At the end of a robot arm, this piece joins the last joint to the tool and houses a small circuit board, a socket and two teaching buttons. Take the joint's face as datum: its spigot, 69.95 mm across, reaches 10 mm into the piece, with eight radial M4 threads 5.2 mm from the face (the first at 22.5°) and a 3 mm dowel standing 2 mm out at 12°; a sealing band 1 mm thick covers the screws and the 10 mm next to that face, and ends flush at 83 mm across. The tool face lies 39 mm away and follows ISO 9409-1-50-4-M6. The board is 48 mm across on three M3 pillars at a radius of 19.5 mm (0°, 180°, 270°), the socket has an M10 × 0.75 thread and the buttons M12 × 0.75, all 10 mm deep behind their collars. It carries 7 kg and up to 70 N m of twist, under IP54; 500 a year.

Two round interfaces 39 mm apart, with electronics between them, make this a turned cup. I use 6061-T6 bar in two chuckings, then drill, tap and paint it.

The joint end has a 70 mm bore, 11 mm deep, with a 5.5 mm wall for the countersunk screws and an open slot for the dowel. Behind it is a room 66 mm across and 15 mm deep for the board.

The tool end has the standard's 63 mm pilot, 31.5 mm recess, four M6 threads and 6 mm dowel hole. The threads are 8 mm deep and their drilled holes 11 mm, which leaves 2 mm under the room's floor, and 0.5 mm at the tip of a 118° drill, whose point goes 1.5 mm deeper, so none of them opens the room to the weather. Set the drill's depth with care.

Socket and buttons sit side by side at 90°, 45° and 135°, on flats sunk to a radius of 39.5 mm. That gives 6.5 mm of thread, and their inner ends stop at 29.5 mm, clear of the board's 24 mm radius.

The model, in CadQuery:

```python
"""Tool flange."""

import math
import cadquery as cq

FLANGE_REACH = 107  # from J5 to the tool face
PORT_DEPTH = 11
PORT_SCREW, SCREW_ROW = 4, 5.2
BAND_WIDTH = 10
BAND_THICK = 1
KEY_SLOT, KEY_SLOT_DEPTH = 3.1, 7.2
LEAD = 0.5  # lead-in chamfer
PILLAR_THREAD = 7.5
NECK, PORT_BORE, PORT_SCREWS, DOWEL_ANGLE = 41.5, 70, 8, 12
WRIST_OUT = 68  # J6
FLANGE_LENGTH = FLANGE_REACH - WRIST_OUT
ISO_CIRCLE, ISO_PILOT, ISO_PILOT_LENGTH, ISO_RECESS, ISO_RECESS_DEPTH, ISO_DOWEL, ISO_THREAD = 50, 63, 6.5, 31.5, 6, 6, 8
FLANGE_ROOM, FLANGE_FLOOR = 66, -26
FITTING_ROW, FITTING_FACE, SOCKET_ANGLE, TEACH_ANGLES = -19, 39.5, 90, (45, 135)  # at the back
TOOL_POST_R = 19.5
TOOL_POST_ANGLES = (0, 180, 270)
COARSE = {3: 0.5, 6: 1.0}
CLEARANCE = {4: 4.5}
SUNK_HEAD = 2.24  # ISO 10642, times the thread
BAND_SEAT = NECK - BAND_THICK
PORT_WALL = BAND_SEAT - PORT_BORE / 2
ISO_ANGLES, ISO_DOWEL_ANGLE = (45, 135, 225, 315), 90


def polar(radius, degrees):
    return radius * math.cos(math.radians(degrees)), radius * math.sin(math.radians(degrees))


def around(radius, angles):
    """Points on a circle."""
    return [polar(radius, a) for a in angles]


def radial(radius, angle, z):
    """A workplane on a circle, its normal pointing outward."""
    return cq.Workplane(cq.Plane(origin=(*polar(radius, angle), z), xDir=(0, 0, -1), normal=(*polar(1, angle), 0)))


def tapped(places, d, depth):
    """Blind tapped holes, drilled three pitches deeper."""
    return places.cboreHole(d - COARSE[d], d, depth, depth + 3 * COARSE[d])


def tool_flange_section():
    face, pilot = -FLANGE_LENGTH, ISO_PILOT_LENGTH - FLANGE_LENGTH
    recess_r, pilot_r, bore_r, room_r = ISO_RECESS / 2, ISO_PILOT / 2, PORT_BORE / 2, FLANGE_ROOM / 2
    return cq.Workplane("XZ").polyline([
        (0, FLANGE_FLOOR), (0, face + ISO_RECESS_DEPTH), (recess_r, face + ISO_RECESS_DEPTH),
        (recess_r, face + LEAD), (recess_r + LEAD, face),
        (pilot_r - LEAD, face), (pilot_r, face + LEAD),
        (pilot_r, pilot), (NECK - 1.5, pilot), (NECK, pilot + 1.5),
        (NECK, -BAND_WIDTH), (BAND_SEAT, -BAND_WIDTH), (BAND_SEAT, 0),
        (bore_r + LEAD, 0), (bore_r, -LEAD),
        (bore_r, -PORT_DEPTH), (room_r, -PORT_DEPTH),
        (room_r, FLANGE_FLOOR + 0.8), (room_r - 0.8, FLANGE_FLOOR),
    ]).close()


part = tool_flange_section().revolve(360, (0, 0), (0, 1))

# The port screws' holes, for ISO 10642 heads that lie 0.1 under the face
for k in range(PORT_SCREWS):
    place = radial(BAND_SEAT + 0.2, (k + 0.5) * 360 / PORT_SCREWS, -SCREW_ROW)
    part = part.copyWorkplane(place).cskHole(
        CLEARANCE[PORT_SCREW], SUNK_HEAD * PORT_SCREW + 0.6, 90, PORT_WALL + 0.7)

# The open slot that clocks the spigot's dowel and leaves the shoulder to stop it
key_slot = (
    cq.Workplane("XY")
    .box(PORT_WALL + 1, KEY_SLOT, KEY_SLOT_DEPTH, centered=(True, True, False))
    .translate(((PORT_BORE / 2 + BAND_SEAT) / 2, 0, -KEY_SLOT_DEPTH))
    .rotate((0, 0, 0), (0, 0, 1), DOWEL_ANGLE)
)
part = part.cut(key_slot)

# The tool face looks down, its y axis along the part's
tool_face = cq.Workplane(cq.Plane(origin=(0, 0, -FLANGE_LENGTH), xDir=(-1, 0, 0), normal=(0, 0, -1)))
part = tapped(part.copyWorkplane(tool_face).pushPoints(around(ISO_CIRCLE / 2, ISO_ANGLES)), 6, ISO_THREAD)
part = part.copyWorkplane(tool_face).pushPoints(around(ISO_CIRCLE / 2, [ISO_DOWEL_ANGLE])).hole(ISO_DOWEL, ISO_THREAD)

floor = cq.Workplane("XY", origin=(0, 0, FLANGE_FLOOR))
part = tapped(part.copyWorkplane(floor).pushPoints(around(TOOL_POST_R, TOOL_POST_ANGLES)), 3, PILLAR_THREAD)

for angle, thread in [(SOCKET_ANGLE, 10)] + [(a, 12) for a in TEACH_ANGLES]:  # M10 x 0.75 and M12 x 0.75
    place = radial(FITTING_FACE + 3, angle, FITTING_ROW)
    part = part.copyWorkplane(place).cboreHole(thread, thread + 4, 3, 3 + FITTING_FACE - FLANGE_ROOM / 2 + 1)

result = part
```
